This is the upper body of a tracked pool robot, 20,000 a year, in sun and chlorinated water. Positions are (each side of the middle, ahead of the rear axle, height above ground). It stands on four chassis posts at (84, 306, 178) and (117, 137, 135), with 4.8 mm screws from above. A lifting handle is screwed on from below at (105, 47) and (103, 29), and pulled up with 200 N, 2 mm ahead of the axle. A lid turns about a cross axis 335 ahead and 235 high, on eyes 61.5 to 65.2 mm from the middle; open, its far edge, 240 mm away, may take 25 N. A filter basket of 212 × 132 mm with 5 mm corner radii, centred 217 ahead, lifts out upward; its door's latch stands out 2.7 mm in front. Behind it a pump outlet 79 mm across rises at 92 ahead. Jets leave both sides there, 205 high. The tracks' inner faces are 168 mm from the middle. Each jet's nozzle is held by a 2.9 mm screw at (124, 122, 207). A top cover is screwed on at (85, 110) with 3.9 mm screws. The cable comes in at (62, 38), only on the right as seen from the front; its plug needs a 28 mm hole, and two 2.9 mm screws, 17 mm from the hole's middle, hold its clip. A foam float hangs under the deck on pegs at (36, 14), and a light shines through the rear wall, 178 high.

ASA keeps its colour and toughness in the sun, and injection moulding gives the flowing sides, deck and openings in one 2.5 mm piece. The sides lean inward toward the top, so the cavity lifts off; only the jet windows, screw holes and a light slot need slides.

The handle pulls behind all four posts. Taking moments, the rear pair carries 360 N and the front pair is pressed down, so each rear screw holds 180 N on a 3 mm floor at the bottom of its well. Under the handle's feet the deck is thickened to about 4 mm.

The basket's opening is 220 × 140 mm with 14 mm corner radii. That leaves 4 mm along the basket's sides, 1.9 mm at its corners and 1.3 mm at its latch. The lid turns on 6 mm pegs with flats 4.6 mm apart. A lid with slotted eyes slips over them half open, at 55 degrees, and is held at other angles. The open lid stops against the deck about 28 mm behind its axis, so the 25 N puts about 18 MPa in the pegs.

The model, in CadQuery:

```python
"""Shell. x runs across from the middle, y to the rear from the rear axle, so that places ahead of it are negative, and z up from the ground."""

import math
import cadquery as cq

WALL = 2.5
THIN = 2
FINE = 0.6
BLEND = 1.3
SIDES = (1, -1)
FAR = 600  # length of trimming cuts
BIG, MID, SMALL = (4.8, 16, 3.8, 5.3, 10), (3.9, 13, 3.1, 4.3, 8), (2.9, 9.5, 2.3, 3.2, 6)
SHELL_ROWS = [(105, 167, -404, 48), (175, 154, -375, 36), (245, 136, -341, 18), (300, 118, -312, 0)]
SHELL_WAIST, SHELL_FULL = -150, (3.8, 4.5)  # y of the widest line; fullness of front and rear
RIM_AT, RIM_Z, RIM_SLOPE = -338, 247, -0.028  # the plane that lid and top cover lie on
SKIRT = [(-420, 188), (-105, 116), (-10, 138), (80, 142)]  # the shell's lower edge
BAY_HALF, BAY_FRONT, BAY_REAR = 110, -287, -147
PUMP_BAY_HALF, PUMP_BAY_REAR = 48, -46
TAB = [(0, 213, 150), (65.5, 225, 3), (66, 252, 0), (66, 320, 0)]  # half of the lid's tongue, from the front
TAB_REAR, TAB_FOOT, TAB_LEAN = -306, -357, 0.72
SHELL_POSTS = [(84, -306, 178), (117, -137, 135)]  # x, y, height of the joint
NOZZLE_FACE = [(-144, 226, 8), (-138, 189, 14), (-54, 173, 9), (-63, 226, 9)]
NOZZLE_RIM = 4
NOZZLE_SCREW, NOZZLE_LUG_X = (-122, 207), 124
LIGHT_Z = 178
LIGHT_W = 44
LIGHT_H = 10
HINGE, HINGE_PIN, HINGE_FLATS, HINGE_KEY, HINGE_X, HINGE_W = (-335, 235), 6, 4.6, 55, 66.3, 3.6
STOP_X = 53
STOP_Z = 242
COVER_SCREW = (85, -110)
CABLE_AT = (62, -38)
CABLE_HOLE = 28
CLIP_SCREW_R = 17
CLIP_TURNS = (-30, 150)
HANDLE_SCREWS = [(105, -47), (103, -29)]
HANDLE_PAD_Z = 234.8
NOZZLE_THROAT = 135
FLOAT, FLOAT_PEG = (86, -43, 6, 192), (36, -14)


def polar(r, degrees, at=(0, 0)):
    return at[0] + r * math.cos(math.radians(degrees)), at[1] + r * math.sin(math.radians(degrees))


def both(half):
    """A symmetric outline from its right half."""
    return [*half, *((-p[0], *p[1:]) for p in reversed(half) if p[0])]


def pairs(*points):
    return [(side * p[0], *p[1:]) for p in points for side in SIDES]


def span(u0, u1, v0, v1, r=0):
    return [(u0, v0, r), (u1, v0, r), (u1, v1, r), (u0, v1, r)]


def outline(wp, points, inset=0, stretch=1):
    """Draws an outline of (u, v, corner radius). A convex, counterclockwise one can be drawn in by inset; v is scaled by stretch."""
    flat = [cq.Vector(p[0], p[1]) for p in points]
    for k, p in enumerate(flat):
        come = (p - flat[k - 1]).normalized()
        go = (flat[(k + 1) % len(flat)] - p).normalized()
        bend = math.atan2(come.cross(go).z, come.dot(go))
        left = cq.Vector(-come.y - go.y, come.x + go.x).normalized()
        p = p + left * (inset / math.cos(bend / 2))
        r = points[k][2] - inset if len(points[k]) > 2 and points[k][2] else 0
        reach = r * math.tan(abs(bend) / 2)
        bulge = math.copysign(r / math.cos(bend / 2) - r, bend)
        start, middle, end = [(q.x, q.y * stretch) for q in (p - come * reach, p + left * bulge, p + go * reach)]
        wp = wp.lineTo(*start) if k else wp.moveTo(*start)
        if r:
            wp = wp.threePointArc(middle, end)
    return wp.close()


def pad(points, a, b, plane="XY", inset=0):
    """A prism from level a to b along the plane's normal."""
    return outline(cq.Workplane(plane).workplane(offset=a), points, inset).extrude(b - a)


def boss(at, d, a, b, draft=FINE):
    """A round boss or core pin of diameter d at level a that narrows toward b."""
    height = abs(b - a)
    tip = d / 2 - height * math.tan(math.radians(draft))
    return cq.Workplane(obj=cq.Solid.makeCone(d / 2, tip, height, cq.Vector(at[0], at[1], a), cq.Vector(0, 0, math.copysign(1, b - a))))


def rods(points, d, a, b, plane="XY"):
    return cq.Workplane(plane).workplane(offset=a).pushPoints(points).circle(d / 2).extrude(b - a)


def below(line, lift=0):
    """All under a line of the side view."""
    points = [(line[0][0], -FAR), (line[-1][0], -FAR), *((y, z + lift) for y, z in reversed(line))]
    return pad(points, -FAR, FAR, "YZ")


def rim(y):
    return RIM_Z + RIM_SLOPE * (y - RIM_AT)


def under_rim(lift=0):
    return below([(y, rim(y)) for y in (-FAR, FAR)], lift)


def shell_plan(z, half, front, rear, inset):
    points = []
    for k in range(40):
        turn = math.pi * (k / 20 + 0.5)
        ahead = math.sin(turn) < 0
        depth, full = (SHELL_WAIST - front - 1.1 * inset, SHELL_FULL[0]) if ahead else (rear - SHELL_WAIST - inset, SHELL_FULL[1])
        r = (abs(math.cos(turn)) ** full + abs(math.sin(turn)) ** full) ** (-1 / full)
        points.append(cq.Vector(r * math.cos(turn) * (half - inset), SHELL_WAIST + r * math.sin(turn) * depth, z))
    return cq.Wire.assembleEdges([cq.Edge.makeSpline(points, periodic=True, parameters=[float(k) for k in range(41)])])


def shell_body(inset=0):
    """The flowing side of shell and lid."""
    past = inset / 2
    rows = [(SHELL_ROWS[0][0] - past, *SHELL_ROWS[0][1:]), *SHELL_ROWS[1:-1], (SHELL_ROWS[-1][0] + past, *SHELL_ROWS[-1][1:])]
    return cq.Workplane(obj=cq.Solid.makeLoft([shell_plan(*row, inset) for row in rows]))


def tongue():
    return pad(both(TAB), -TAB_REAR, FAR, "XZ")


def bay():
    return both([(BAY_HALF, BAY_FRONT, 14), (BAY_HALF, BAY_REAR, 14), (PUMP_BAY_HALF, BAY_REAR, 4), (PUMP_BAY_HALF, PUMP_BAY_REAR, 30)])


def nozzle_window(side):
    return pad(NOZZLE_FACE, side * 131, side * 180, "YZ", NOZZLE_RIM)


def light_slot():
    return pad(span(-LIGHT_W / 2, LIGHT_W / 2, LIGHT_Z - LIGHT_H / 2, LIGHT_Z + LIGHT_H / 2, 3), -60, -20, "XZ")


def well(x, y, z, inset=0):
    """The cup that carries a shell screw down to its post."""
    return boss((x, y), 16 - 2 * inset, z + 1.5 * inset, rim(y) + inset + 5, draft=-FINE)


def hinge_cheek(side):
    """A wall beside the lid's tongue. Its peg has two flats, which pass the slot in the lid's eye when the lid is half open"""
    y, z = HINGE
    wall = pad([(y - 20, z - 6), (y + 6, z - 6), (TAB_REAR + 6, STOP_Z), (TAB_REAR + 6, 260), (y - 20, 260)], side * HINGE_X, side * (HINGE_X + HINGE_W), "YZ")
    flats = cq.Workplane("XY").box(2 * FAR, HINGE_FLATS, 18).rotate((0, 0, 0), (1, 0, 0), HINGE_KEY).translate((0, y, z))
    land = pad(span(y - 6, y + 6, z, 260), side * (HINGE_X - 1), side * (HINGE_X + 1), "YZ").cut(tongue())  # over the peg the wall is flush with the deck's edge
    peg = rods([HINGE], HINGE_PIN, side * (HINGE_X + 1), side * (HINGE_X - 4.6), "YZ").intersect(flats)
    return wall.union(land).intersect(shell_body(1)).intersect(under_rim(-1)).union(peg)


def nozzle_lug(side):
    """Hangs from the deck behind a nozzle, for its screw"""
    (y, z), x = NOZZLE_SCREW, NOZZLE_LUG_X
    return pad([(y - 7, 243), (y - 4, z - 5, 3), (y + 4, z - 5, 3), (y + 5, 243)], side * x, side * (x + WALL), "YZ").intersect(under_rim(-1))


def clip_screws():
    return [polar(CLIP_SCREW_R, turn, CABLE_AT) for turn in CLIP_TURNS]


def make_room():
    """The space inside the shell."""
    room = shell_body(WALL).intersect(under_rim(-WALL))
    for post in pairs(*SHELL_POSTS):
        room = room.cut(well(*post))
    room = room.faces(">Z").edges().fillet(BLEND)
    for at in pairs(COVER_SCREW):
        room = room.cut(boss(at, MID[4] + 0.5, rim(at[1]), rim(at[1]) - 12))
    for at in clip_screws():
        room = room.cut(boss(at, SMALL[4] + 0.4, rim(at[1]), rim(at[1]) - 9))
    for at in pairs(FLOAT_PEG):
        room = room.cut(boss(at, 8.5, 241, FLOAT[3] + 18))
    for side in SIDES:  # thick deck under the handle's feet and over the lid's stops
        room = room.cut(pad(span(side * 92, side * 124, -58, -20, 4), 245, HANDLE_PAD_Z))
        room = room.cut(pad(span(side * (STOP_X - 6), side * (HINGE_X + HINGE_W), TAB_REAR - 2, BAY_FRONT - 3), 250, STOP_Z))
    return room


def make_shell():
    shell = shell_body().intersect(under_rim()).cut(make_room())

    # bevel that the tongue swings past
    leaning = cq.Plane(origin=(0, TAB_FOOT - TAB_LEAN * TAB[0][1] - 3, 4.8), xDir=(1, 0, 0), normal=(0, -1, TAB_LEAN))
    bevel = outline(cq.Workplane(leaning), both(TAB), -0.25, math.hypot(1, TAB_LEAN)).val()
    shell = shell.cut(cq.Solid.extrudeLinear(bevel, [], cq.Vector(0, 10, -16)))

    shell = shell.cut(below(SKIRT)).cut(tongue()).cut(pad(bay(), 225, 260)).cut(light_slot())
    for side in SIDES:
        shell = shell.cut(nozzle_window(side))
    for post in pairs(*SHELL_POSTS):
        shell = shell.cut(well(*post, THIN))
    for side in SIDES:
        shell = shell.union(hinge_cheek(side)).union(nozzle_lug(side))

    for x, y, z in pairs(*SHELL_POSTS):
        shell = shell.cut(rods([(x, y)], BIG[3], z - 1, z + 5))
    for at in pairs(FLOAT_PEG):
        shell = shell.cut(boss(at, 4.6, FLOAT[3], 235.5))
    return (
        shell.cut(rods(pairs(COVER_SCREW), MID[2], 220, 260))
        .cut(rods(clip_screws(), SMALL[2], 220, 260))
        .cut(rods(pairs(*HANDLE_SCREWS), BIG[3], 230, 260))
        .cut(rods([CABLE_AT], CABLE_HOLE, 225, 260))
        .cut(rods([NOZZLE_SCREW], SMALL[3], -NOZZLE_THROAT, NOZZLE_THROAT, "YZ"))
    )


result = make_shell()
```
